- Function: the hinge of a cart's levelling beam, which rocks 1 degree either way as the floor changes.
- Datum: the middle of the hinge, along its axis. The beam has two cheeks, each 25 mm thick, with inner faces 65 mm from the middle and reamed 40 mm eyes.
- Between them sits a fixed block with two greased bronze bushes. They sit from 10 to 60 mm either side of the middle, and their bore is about 40.06 mm once pressed in.
- The pin must stay still in the cheeks. A keeper plate 8 mm thick lies on one cheek's outer face, with its straight edge 14 mm from the axis. Two M10 bolts hold it through 11 mm holes.
- Load: up to 38 kN at either cheek, across the axis.
- Frame walls stand 130 mm either side of the middle.
- Grit and oil. 60 a year.

Bending governs. From the middle of a cheek to the middle of a bush is 42 mm, so 38 kN gives 1.6 kNm. On a 40 mm pin that is about 255 MPa, more than mild steel can take, so I use 42CrMo4. The surface rocks in bronze among grit, so it is induction hardened and ground.

The pin is turned from bar to 203 mm, which reaches past both cheeks and stays inside the frame walls. Ground to 39.97 mm, it slips into the eyes and has about 0.09 mm of play in the bushes.

A flat slot 8.6 mm wide takes the keeper's edge and stops the pin from both turning and sliding. Its floor is 13.8 mm from the axis, which leaves 0.2 mm of play. The flat reaches only 14.5 mm to either side of its middle, so that play would let the pin turn about 0.8 degrees each way, and most of the beam's 1 degree would wear the eyes instead of the bushes. The keeper must therefore be pushed up against the flat before its bolts are tightened; their holes let it move 0.5 mm. The slot begins at the cheek's outer face, away from the bending.

The leading end has a 3 mm chamfer to find the eyes, and a centre hole for the tailstock.

The part in CadQuery (millimetres):

```python
"""Pivot pin."""

import math
import cadquery as cq

CHEEK_T = 25
CHEEK_GAP = 130
PIN_D = 40
CHEEK_OUT = CHEEK_GAP / 2 + CHEEK_T
PIN_FROM, PIN_TO = -CHEEK_OUT - 5, CHEEK_OUT + 18
KEEPER_T = 8
KEEPER_BITE = 6
CENTRE_DEPTH = 6  # 60 degree centre holes

PIN_FIT = PIN_D - 0.03

KEEPER_SLOT, KEEPER_FLOOR = (CHEEK_OUT - 0.3, CHEEK_OUT + KEEPER_T + 0.3), PIN_D / 2 - KEEPER_BITE - 0.2

pin = (
    cq.Workplane("XY", origin=(0, 0, PIN_FROM))
    .circle(PIN_FIT / 2)
    .extrude(PIN_TO - PIN_FROM)
    .faces("<Z").edges().chamfer(3)
    .faces(">Z").edges().chamfer(1)
)

start, end = KEEPER_SLOT
slot = (
    cq.Workplane("XY", origin=(KEEPER_FLOOR, 0, start))
    .box(PIN_D - KEEPER_FLOOR, 2 * PIN_D, end - start, centered=(False, True, False))
    .faces("<X").edges("|Y").fillet(0.5)
)

centre_hole = cq.Solid.makeCone(
    CENTRE_DEPTH * math.tan(math.radians(30)), 0, CENTRE_DEPTH, pnt=cq.Vector(0, 0, PIN_FROM)
)

result = pin.cut(slot).cut(cq.Workplane(obj=centre_hole))
```
